Design the piece on the front of a stilt's upright that receives the bolts of the knee support and carries a calf rest. The upright is an aluminium box tube, 35 mm wide, 30 mm deep and 2 mm thick. Measured from the piece's centre, two M6 bolts come through the tube 18 mm above and below; they reach 10.4 mm past its front and are tightened to 7 Nm. The calf rest has two M5 screws, 9 mm to each side, that enter 10 mm, and two cheeks 35.4 mm apart that straddle the piece. A 300 N forward pull at the knee, up to 257 mm above the centre, tries to tilt the support off the upright. Rain and sweat reach the piece, and 4,000 a year are wanted.

About the support's top edge, 30 mm above the centre, the knee load makes 300 × 227 = 68 Nm. If the lower bolt alone resists it, 48 mm away, it needs 1.4 kN. At 7 Nm each M6 bolt gives about 5.8 kN, so the joint stays shut.

That preload must reach the tube's side walls and not dent its front. The block therefore spans the full 35 mm. It is 12 mm thick and 60 mm high: as a beam between the walls it sees 5,800 × 33 / 4 over 576 mm³, or 83 MPa, which 6061-T6 carries easily.

The block is tapped right through, so no loose nuts are needed. The M6 bolts get 10.4 mm of thread, and the M5 screws stop 2 mm short of the tube. It is sawn from flat bar, drilled and tapped in a jig, and anodised black.

The model, in CadQuery:

```python
"""Calf spacer. A tapped block on the front of the upright. Two M6 bolts at 7 Nm squeeze the upright's side walls between it and the knee support. The origin is the centre of the front face, where the calf rest stands; y points up, and the upright is at z = -12"""

import cadquery as cq

inner_w = 35  # across the upright
clamp_h = 60
clamp_pitch = 36
block_t = 12
calf_pitch = 18

result = (
    cq.Workplane("XY")
    .box(inner_w, clamp_h, block_t, centered=(True, True, False))
    .translate((0, 0, -block_t))
    .faces(">Z")
    .workplane(origin=(0, 0, 0))
    .pushPoints([(0, -clamp_pitch / 2), (0, clamp_pitch / 2)])
    .hole(6)
    .faces(">Z")
    .workplane(origin=(0, 0, 0))
    .pushPoints([(-calf_pitch / 2, 0), (calf_pitch / 2, 0)])
    .hole(5)
)
```
